A display hand fills a knitted glove on its stand, and this piece is the first segment of its three larger fingers, so 600 are needed each year. It sits on a 1.5 mm aluminium wire along the finger's axis, which is bonded in and bent by hand to pose the finger, and fills a knit sleeve of 18.9 mm inside diameter. Outside the knit, centred on the same point, a springy cuff 9 mm wide presses inward, and the finger's bends lie at least 17.5 mm away on either side.

Only two things matter here: backing the cuff and leaving the wire free to bend. A plain round bead does both. It is 9 mm long, as wide as the cuff, so the cuff rests on it over all but its bevelled edges. At least 13 mm of wire stays bare between the bead and each bend.

The diameter is 19.02 mm, or 0.06 mm a side more than the sleeve, so the knit is lightly stretched and lies smooth. Edges of 0.5 mm are bevelled to let the knit slide over. The 2 mm bore gives 0.25 mm a side round the wire for adhesive.

I print it upright in dyed PA12, where it can share a build with other small nylon pieces and needs no tool. At about 2.5 cm³ it isn't worth hollowing.

CAD program (FreeCAD, mm):

```python
"""Wide phalanx."""

import FreeCAD as App
import Part
from FreeCAD import Vector

WIDE_CUFF_BORE = 19.6
WIDE_CUFF_WIDTH = 9
CLASP = 0.15
FABRIC_T = 0.5
WIRE_HOLE = 2
BEAD_EDGE = 0.5
GRIP = 0.06


def turned(outline):
    points = [Vector(x, 0, z) for x, z in outline]
    face = Part.Face(Part.makePolygon(points + points[:1]))
    return face.revolve(Vector(0, 0, 0), Vector(0, 0, 1), 360)


radius, half = WIDE_CUFF_BORE / 2 + CLASP - FABRIC_T + GRIP, WIDE_CUFF_WIDTH / 2

result = turned([
    (WIRE_HOLE / 2, -half),
    (radius - BEAD_EDGE, -half),
    (radius, BEAD_EDGE - half),
    (radius, half - BEAD_EDGE),
    (radius - BEAD_EDGE, half),
    (WIRE_HOLE / 2, half),
])
Part.show(result)
```
